Under each fork of a pallet truck a rocker swings the load roller down. It turns on a 20 mm pin through the fork's two side walls, which are 6 mm thick, of S355. That is too thin for the pin, so each wall needs reinforcing on its inside.

Take the pin's axis and the wall's inner face as datums. The rocker's flank runs 16 mm from that face. The wall reaches 18 mm below the axis, and its lower edge is 90 mm long there, centred on the pin. With the forks down, that edge is 10 mm above the floor, so nothing may hang lower. A cable tube passes 32 mm above the axis. A 5 mm spring pin, upright through the pin's axis and 7.5 mm from the wall, stops the pin from sliding out.

When one roller carries the whole load, each wall takes 22 kN. We need 800 a year.

On the 6 mm wall alone the pin would bear at 22,000/(20 × 6) = 183 MPa. A 15 mm plate of S355 makes the seat 21 thick and brings this down to 52. It also leaves 1 mm to the rocker's flank.

The plate is 80 long, 5 shorter than the wall's lower edge at each end, so there is a ledge for the weld. It ends flush with the wall, 18 below the axis, and stops 24 above it, 8 under the cable tube. Its corners are rounded to 5.

The outline is laser cut and the bore pilot drilled. The 20 bore is reamed through both sides of the fork after welding, so that the pin runs straight. A 5 mm hole is then drilled upward through the full height at mid-thickness, with 5 mm of metal on each side of the spring pin. All four plates are alike.

The model, in build123d:

```python
"""Doubler."""

from functools import cache
from build123d import *

ROCKER_R = 18
DOUBLER_T = 15
PIN_D = 20
SPRING_PIN_D = 5
LEAD = 0.5
UP = (0, 0, 1)
RIGHT = (1, 0, 0)
LOW = (Align.CENTER, Align.CENTER, Align.MIN)


def spot(point, way=UP, across=None):
    """A place whose z axis points along way."""
    return Location(Plane(point, x_dir=across, z_dir=way))


def drill(points, way, d, depth, point=False):
    """Holes that enter at the points and go along way; point leaves the drill's cone."""
    with Locations([spot(p, way) for p in points]):
        Cylinder(d / 2, depth, align=LOW, mode=Mode.SUBTRACT)
        if point:
            with Locations((0, 0, depth)):
                Cone(d / 2, 0, 0.3 * d, align=LOW, mode=Mode.SUBTRACT)


def bore(points, way, d, depth):
    """Reamed holes with a lead-in at both mouths."""
    drill(points, way, d, depth)
    with Locations([spot(p, way) for p in points]):
        Cone(d / 2 + LEAD, d / 2, LEAD, align=LOW, mode=Mode.SUBTRACT)
        with Locations((0, 0, depth - LEAD)):
            Cone(d / 2, d / 2 + LEAD, LEAD, align=LOW, mode=Mode.SUBTRACT)


def outline(*corners):
    """A sketch through corners (u, v), or (u, v, radius)."""
    with BuildSketch() as sketch:
        Polygon(*[c[:2] for c in corners], align=None)
        for u, v, r in [c for c in corners if len(c) > 2 and c[2]]:
            fillet(sketch.vertices().sort_by_distance((u, v, 0))[0], r)
    return sketch.sketch


def oblong(us, vs, r=0):
    return outline((us[0], vs[0], r), (us[1], vs[0], r), (us[1], vs[1], r), (us[0], vs[1], r))


def along_x(sketch, x0, x1, mode=Mode.ADD):
    """Extrudes a sketch in (y, z)."""
    extrude(Plane.YZ.offset(x0) * sketch, x1 - x0, dir=RIGHT, mode=mode)


@cache
def make_doubler():
    """Thickens the fork's wall at the rocker's pivot. The origin is on the pin's axis at mid-thickness, so the wall's inner face lies at x = 7.5 or -7.5; y runs along the fork and z up."""
    with BuildPart() as part:
        along_x(oblong((-40, 40), (-ROCKER_R, 24), 5), -DOUBLER_T / 2, DOUBLER_T / 2)
        bore([(-DOUBLER_T / 2, 0, 0)], RIGHT, PIN_D, DOUBLER_T)
        drill([(0, 0, -ROCKER_R)], UP, SPRING_PIN_D, 42)
    return part.part


result = make_doubler()
```
